This bracket carries a locking pin beside a sliding carriage. Measure from the axis of the carriage's vertical sleeve (48 mm round), at the pin's height. The pin's barrel is 22 mm round and lies level, pointing sideways. Its axis is 75 mm behind the sleeve's axis, and it runs from 54 to 96 mm outboard.

A fixed, perforated strip and its mounting stand between sleeve and barrel, from 42 to 51 mm outboard and from 45 to 129 mm behind. Screw heads stand another 3.3 mm out from it. All of this passes by as the carriage moves up and down, so keep clear of it over the full travel. The pin takes up to 650 N vertically, from the carriage and someone hanging on its handle. 300 needed each year.

The bracket has to go out from the sleeve, in front of the fixed strip, and then back along its outside. One L-shaped fold does that: 8 mm S235, laser-cut and bent once with a 10 mm inner radius, then welded to the sleeve and round the barrel.

The rear leg's inner face is 64 mm outboard. That leaves 13 mm to the strip and almost 10 to the screw heads. A 22.3 mm hole takes the barrel, 75 mm behind the sleeve's axis.

The blank is 80 mm high at the sleeve and along the bend, and tapers toward the barrel, where the moment falls away. With 650 N at 75 mm, the first leg is twisted by 49 N·m. In an 8 × 80 section that is about 3 × 48,750 / (80 × 8²) = 29 MPa in shear. Bending in the rear leg is below 6 MPa.

CAD program (CadQuery, mm):

```python
"""Latch bracket. Its origin is on the sleeve's axis, level with the height pin."""

import cadquery as cq

THICK = 8
ROUND_TUBE = (48, 4)
GUIDE_X = 328
GUIDE_Y = -195
HEIGHT_Y = -120
LATCH_X, LATCH_H, LATCH_R, LATCH_BEND = 400, 80, 20, 10
BARREL_D = 22

x, y, start = GUIDE_X - LATCH_X + THICK / 2, HEIGHT_Y - GUIDE_Y, 3 * THICK
end, half = -ROUND_TUBE[0] / 2, THICK / 2

# A bent strip: x and y = 0 are the middle of the sheet, LATCH_BEND is the inner radius.
strip = (
    cq.Workplane("XY")
    .polyline([
        (end, -half),
        (x - half, -half),
        (x - half, start),
        (x + half, start),
        (x + half, half),
        (end, half),
    ])
    .close()
    .extrude(LATCH_H / 2, both=True)
    .edges(cq.selectors.NearestToPointSelector((x + half, half, 0)))
    .fillet(LATCH_BEND)
    .edges(cq.selectors.NearestToPointSelector((x - half, -half, 0)))
    .fillet(LATCH_BEND + THICK)
)

plate = (
    cq.Workplane("YZ")
    .workplane(offset=x)
    .polyline([
        (start, -LATCH_H / 2),
        (y + 6, -LATCH_R),
        (y + LATCH_R + 2, -6),
        (y + LATCH_R + 2, 6),
        (y + 6, LATCH_R),
        (start, LATCH_H / 2),
    ])
    .close()
    .moveTo(y, 0)
    .circle(BARREL_D / 2 + 0.15)
    .extrude(THICK / 2, both=True)
)

result = strip.union(plate)
```
